In the load station the right-hand filter post shows a band of painted steel beside the furnace's mirror-polished face. Cover that band with something that matches the face.

The band is flat and vertical. It lies between the furnace's face and the pads of the track hangers, which are 41 mm apart, and between deck and ceiling, which are 1,783 mm apart. Beside their pads the hangers reach over the band and leave only 2 mm between themselves and the post. The cover has to pass behind them in one run.

It carries no load. It stands in filtered air next to open wafers and is wiped with alcohol, so it must not flake or rust. One per machine makes 20 a year.

To match the polished face and stand up to alcohol, the cover is 304 stainless steel, laser cut as a flat strip and polished. There is no paint on it to flake near the wafers.

The hangers decide the thickness. They leave 2 mm, so 1.5 mm sheet passes behind them with 0.5 mm to spare. A folded edge wouldn't fit there, so the strip stays flat and is welded to the post, which keeps it straight.

It is 36 mm wide in a space of 41 mm, with 3 mm left toward the hangers' pads and 2 mm toward the furnace's face. Its length of 1,767 mm leaves 8 mm at deck and ceiling. These gaps let it be set straight by eye before welding.

The strip has no holes. Two rows of 8 mm holes, 18 mm apart and at 38 mm pitch, would defeat its purpose: through all 90 of them the post would still show, 45 cm² in all, next to the wafers and where a cloth hardly reaches. So the strip is held by short welds along its long edges, no higher than its face, so that the hangers clear them. They are made before the post is painted; the strip is masked then, and the paint covers the welds.

CAD program (CadQuery, mm):

```python
"""Corner strip, lying flat: its length runs along y, and the middle of its polished face is the origin."""

import cadquery as cq

DECK_Z, CEILING_Z = 456, 2243  # above the floor: underside of the deck's 2 mm sheet, top of the ceiling's 2 mm sheet
SKIN = 1.5
PANE_H = CEILING_Z - DECK_Z

w = 36
h = PANE_H - 20
t = SKIN

panel = (
    cq.Workplane("XY")
    .rect(w, h)
    .extrude(-t)
)

result = panel
```
